- Sits on the motor that rolls a robot's forearm and drives an equal pulley, one to one.
- Datum: the motor shaft's shoulder, measured toward the shaft's end.
- Shaft: 19 mm, 23 mm long from the shoulder, with a 6 mm key and an M5 end thread. End washer 25 × 2 mm, button-head screw 2.75 mm high.
- Belt: HTD 5M, 20 mm wide, running from 5.75 to 25.75 mm. The other pulley has 32 teeth and two rims that guide the belt.
- The belt already lies in a blind pocket when the motor and this pulley are pushed in, end first.
- Peak torque 7 N m, 4000 rpm, reversing; dry.
- One per robot, 400 a year.

Pushing the pulley into a belt that already lies in its pocket rules out a rim at the leading end. The other pulley guides the belt, so I leave both rims off and give the leading end a 2 mm chamfer.

One to one means 32 teeth, 49.8 mm across the tips. The width is 28.5 mm: full teeth run to 26.5 mm, just past the belt, and the chamfer follows. The hub is 23.5 mm long on a 23 mm seat, so the end screw clamps the pulley against the shoulder. A recess, 27 mm across and 5 mm deep, sinks washer and screw head (4.75 mm together).

At peak the belt pulls 7 / 0.0255 = 275 N, which 6061 carries easily. Pulley bar, bought with its HTD teeth already hobbed, saves cutting them here. Extruded teeth would be too coarse: 0.3 mm on the diameter puts the pitch out by π × 0.3 / 2 = 0.5 mm over the 16 teeth in mesh. It is sawn, bored in jaws that locate on the teeth, broached for the key, and anodised against wear.

CAD program (build123d, mm):

```python
"""Roll pulley. A sunk washer and the shaft's end screw clamp it against the shaft's shoulder."""

import math
from functools import cache
from typing import NamedTuple
from build123d import *

def polar(r, angle, at=(0, 0)):
    return (at[0] + r * math.cos(math.radians(angle)), at[1] + r * math.sin(math.radians(angle)))


LEAD = 0.5


class Servo(NamedTuple):
    frame: float
    pilot: float
    pilot_high: float
    circle: float
    screw: int
    hole: float
    flange: float
    shaft: float
    shaft_long: float
    key: float
    stator: float
    brake: float
    encoder: float
    end_screw: int


SERVO_80 = Servo(80, 70, 3, 90, 5, 7, 8, 19, 30, 6, 92, 34, 24, 5)
KEYWAY = {5: 2.3, 6: 2.8}  # DIN 6885 depth in the hub, by the key's width
SHAFT_SHOULDER = 4
PULLEY_TEETH = 32
BELT_PITCH = 5
PULLEY_D = round(PULLEY_TEETH * BELT_PITCH / math.pi - 1.14, 1)
GROOVE_DEEP, GROOVE_R, GROOVE_FLARE, GROOVE_TIP_R = 2.16, 1.56, 7, 0.48  # HTD 5M
PULLEY_RIM = (55, 1.5)
MOTOR_4_FACE = -100
R4_SHAFT_END = -135
HOLLOW_PULLEY_X = R4_SHAFT_END + PULLEY_RIM[1]
ROLL_PULLEY_X, ROLL_PULLEY_LEAD = MOTOR_4_FACE - SERVO_80.pilot_high - SHAFT_SHOULDER, 2  # it has no rim, and enters the belt's loop with its chamfer first
END_WASHER_4, END_PLAY = (25, 5.3, 2), 0.5  # a hub is so much longer than its shaft, so that the end screw clamps it
WAYS = {"X": Vector(1, 0, 0), "Y": Vector(0, 1, 0), "Z": Vector(0, 0, 1)}
CUT, KEEP = Mode.SUBTRACT, Mode.INTERSECT


def point(axis, spot, level):
    """The point at a level along an axis; spot gives the two other coordinates, in their order."""
    return Vector(*{"X": (level, *spot), "Y": (spot[0], level, spot[1]), "Z": (*spot, level)}[axis])


def outline(*corners):
    """A sketch through corners (u, v) or (u, v, radius)."""
    points, turns = [Vector(*c[:2]) for c in corners], []
    for k, (corner, here) in enumerate(zip(corners, points)):
        back, on = (points[k - 1] - here).normalized(), (points[(k + 1) % len(points)] - here).normalized()
        r, half = corner[2] if len(corner) > 2 else 0, math.radians(back.get_angle(on)) / 2
        if r and half < math.pi / 2 - 1e-6:
            turns.append([here + back * (r / math.tan(half)), here + (back + on).normalized() * (r / math.sin(half) - r), here + on * (r / math.tan(half))])
        else:
            turns.append([here])
    with BuildSketch() as sketch:
        with BuildLine():
            for before, turn in zip(turns[-1:] + turns, turns):
                if (turn[0] - before[-1]).length > 1e-6:
                    Line(before[-1], turn[0])
                if len(turn) > 1:
                    ThreePointArc(*turn)
        make_face()
    return sketch.sketch


def oblong(u0, u1, v0, v1, r=0):
    return outline((u0, v0, r), (u1, v0, r), (u1, v1, r), (u0, v1, r))


def across(axis, level):
    return {"X": Plane.YZ.offset(level), "Y": Plane.XZ.offset(-level), "Z": Plane.XY.offset(level)}[axis]


def prism(axis, sketch, start, end, mode=Mode.ADD):
    """Extrudes a sketch along an axis, from one level to another."""
    return extrude(across(axis, min(start, end)) * sketch, abs(end - start), dir=WAYS[axis], mode=mode)


def turned(axis, profile, at=(0, 0), mode=Mode.ADD):
    """Revolves corners (radius, level) or (radius, level, corner radius) about an axis."""
    origin, out = point(axis, at, 0), WAYS["Y" if axis == "X" else "X"]
    return revolve(Plane(origin, out, out.cross(WAYS[axis])) * outline(*profile), Axis(origin, WAYS[axis]), mode=mode)


def stepped(outside, inside=()):
    """A turned profile from steps (diameter, from, to) of the outside and of the bore, both in rising order."""
    corners = [(d / 2, level) for d, *levels in outside for level in levels]
    return corners + ([(d / 2, level) for d, *levels in inside for level in levels][::-1] or [(0, outside[-1][2]), (0, outside[0][1])])


def broken(profile, size, *which):
    """The profile with the corners of these numbers chamfered."""
    out = []
    for k, here in enumerate(profile):
        near = [profile[k - 1], profile[(k + 1) % len(profile)]]
        out += [tuple(h + (n - h) * size / math.dist(here[:2], other[:2]) for h, n in zip(here[:2], other[:2])) for other in near] if k in which else [here]
    return out


def groove_corners():
    """An HTD groove on +x as corners: over a tip's round, down a flared flank, round the bottom and up again."""
    centre, flare = PULLEY_D / 2 - GROOVE_DEEP + GROOVE_R, math.radians(GROOVE_FLARE)
    flank = lambda x: (GROOVE_R + (x - centre) * math.sin(flare)) / math.cos(flare)
    top = math.sqrt((PULLEY_D / 2) ** 2 - flank(PULLEY_D / 2) ** 2)
    return [(top, -flank(top), GROOVE_TIP_R), (centre - GROOVE_R / math.sin(flare), 0, GROOVE_R), (top, flank(top), GROOVE_TIP_R)]


@cache
def toothed():
    """The section of a pulley."""
    return outline(*[(*polar(math.hypot(x, y), math.degrees(math.atan2(y, x)) + 360 * k / PULLEY_TEETH), r) for k in range(PULLEY_TEETH) for x, y, r in groove_corners()])


def keyway(servo):
    return oblong(0, servo.shaft / 2 + KEYWAY[servo.key], -servo.key / 2, servo.key / 2)


ROLL_PULLEY_WIDE, ROLL_PULLEY_HUB = ROLL_PULLEY_X - HOLLOW_PULLEY_X + ROLL_PULLEY_LEAD, ROLL_PULLEY_X - MOTOR_4_FACE + SERVO_80.shaft_long + END_PLAY
ROLL_PULLEY_PROFILE = broken(broken(stepped([(PULLEY_D, 0, ROLL_PULLEY_WIDE)], [(SERVO_80.shaft, 0, ROLL_PULLEY_HUB), (END_WASHER_4[0] + 2, ROLL_PULLEY_HUB, ROLL_PULLEY_WIDE)]), LEAD, 5), ROLL_PULLEY_LEAD, 1)

with BuildPart() as part:
    turned("Z", ROLL_PULLEY_PROFILE)
    prism("Z", toothed(), 0, ROLL_PULLEY_WIDE, KEEP)
    prism("Z", keyway(SERVO_80), 0, ROLL_PULLEY_WIDE, CUT)

result = part.part
```
